Bladed rotor for a turbomolecular pump, 3,000 a year. It turns at 90,000 rpm, clockwise from above, and must pump 50 L/s of nitrogen downward at a compression of 1e7. The inlet is baked at 100 °C.

Heights count from the top of the shaft's 16 mm collar. Above it the shaft measures 14.050 to 14.055 mm up to 22.5. Three brittle magnet rings, 34 x 28 x 4 mm, stand from 29.8 to 41.8, round a fixed 27 mm post that hangs down to 26. A retainer, 34.5 mm across from 46.3 to 52.3, closes them in.

Ten stators of 43 mm bore slide in sideways, in halves. Undersides: six from -13 at 5.7 pitch (vanes at 20 degrees, 1.8 high); 21.2, 28.7 and 36.2 (30 degrees, 2.4 high); 43.7 (40 degrees, 2.9 high). Rings of 65 mm bore surround the blades.

Stay between -15 and 53.

Blades pump only if they move about as fast as the gas. Tips 64 mm across run at 302 m/s and clear the surrounding rings by 0.5 mm.

Hub and blades are milled on five axes from one turned piece of aluminium 7075-T6, since joints between rows could shift and upset the balance. Blades are 0.6 mm thick. The longest bear ρω²(R² - r²)/2 = 70 MPa at the root, with r = 21.5 mm. I estimate 290 MPa in the hub, of a yield of 503, still to be tested.

Each row matches the stator under it: six rows of 22 blades at 20 degrees for compression, three of 24 at 30, and one of 20 at 40 for speed. Axial gaps are 0.7 to 0.85 mm.

The 14 mm H5 bore is shrunk on the shaft, 0.042 to 0.055 mm tight. The magnet pocket is 33.83 mm, so the hub squeezes the brittle rings and supports them against bursting. Its mouth is 34.4 mm, and a 4 mm long cone leads the rings in.

The model, in CadQuery:

```python
"""Rotor. It stands on z = 0, which is 13.7 below the top of the shaft's collar.

The heights named in capitals count from the underside of the pump's base, where the collar's top is at 75.
"""

import cadquery as cq
from math import radians, sin, tan

EDGE = 0.3


def section(*corners, foot=0):
    """Half section of a round piece from corners (diameter, height[, chamfer]): out, up the outside, down the inside."""
    spots = [cq.Vector(d / 2, z - foot) for d, z, *_ in corners]
    points = []
    for k, (spot, corner) in enumerate(zip(spots, corners)):
        neighbours = spots[k - 1], spots[(k + 1) % len(spots)]
        points += [spot + (n - spot).normalized() * corner[2] for n in neighbours] if any(corner[2:]) else [spot]
    return [(round(p.x, 4), round(p.y, 4)) for p in points]


LOWER = dict(angle=20, blades=22, root_d=46, room=3.2, height=5.7)
MIDDLE = dict(angle=30, blades=24, root_d=44, room=3.8, height=7.5)
UPPER = dict(angle=40, blades=20, root_d=43, room=4.4, height=9.3)
STAGES = [(LOWER, 6), (MIDDLE, 3), (UPPER, 1)]  # each a stator in its room, and a rotor row above it
STACK_Z = 62
BLADE_T = 0.6
BLADE_GAP = 0.7
BRIDGE_Z = STACK_Z + sum(stage["height"] * count for stage, count in STAGES)
ROTOR_D = 64
HUB_D = 42
ROTOR_Z = STACK_Z - BLADE_GAP
ROTOR_TOP = BRIDGE_Z - BLADE_GAP
BELL_D, BELL_TOP, ROTOR_BORE, WELL_D, WELL_Z = 30, 75, 14, 29, 97.5
MAGNETS = 3
MAGNET_H = 4
OUTER_MAGNET_D = 34
POCKET_D = OUTER_MAGNET_D - 0.17  # rings matched to 0.005; at speed they bear 20 MPa at 80 C and 55 at 100 C, of a strength of 80
MOUTH_D, MOUTH_H, FUNNEL_H = 34.4, 6, 4  # the rings drop past the retainer's seat, and a cone of 4 degrees leads them into the pocket
RETAINER_H = 10.5
OUTER_MAGNET_Z = ROTOR_TOP - RETAINER_H - MAGNETS * MAGNET_H
ROTOR = section(
    (BELL_D, ROTOR_Z, EDGE), (HUB_D, ROTOR_Z), (HUB_D, ROTOR_TOP), (MOUTH_D, ROTOR_TOP, EDGE),
    (MOUTH_D, ROTOR_TOP - MOUTH_H), (POCKET_D, ROTOR_TOP - MOUTH_H - FUNNEL_H),
    (POCKET_D, OUTER_MAGNET_Z), (WELL_D, OUTER_MAGNET_Z), (WELL_D, WELL_Z, 1), (ROTOR_BORE, WELL_Z),
    (ROTOR_BORE, BELL_TOP, EDGE), (BELL_D, BELL_TOP, 2), foot=ROTOR_Z)


def ring(d, bore, height):
    return cq.Workplane("XY").circle(d / 2).circle(bore / 2).extrude(height)


def turned(half_section):
    """A half section revolved about z."""
    return cq.Workplane("XZ").polyline(half_section).close().revolve(360, (0, 0, 0), (0, 1, 0))


def blade_row(angle, blades, root_d, room, height):
    """Flat radial blades on a root ring; their upper edges lead as the rotor turns clockwise."""
    height = height - room
    lean, half = height / 2 / tan(radians(angle)), BLADE_T / 2 / sin(radians(angle))
    blade = (
        cq.Workplane("YZ")
        .polyline([(lean - half, 0), (lean + half, 0), (-lean + half, height), (-lean - half, height)])
        .close()
        .extrude(ROTOR_D)
        .intersect(ring(ROTOR_D, HUB_D, height).rotate((0, 0, 0), (0, 0, 1), 180))
        .solids()
        .val()
    )
    fan = cq.Workplane("XY").polarArray(0, 0, 360, blades).eachpoint(lambda loc: blade.moved(loc))
    return ring(root_d, HUB_D - 2, height).union(fan)


rotor = turned(ROTOR)
z = 0
for stage, count in STAGES:
    row = blade_row(**stage)
    for _ in range(count):
        rotor = rotor.union(row.translate((0, 0, z + stage["room"])))
        z += stage["height"]

result = rotor
```
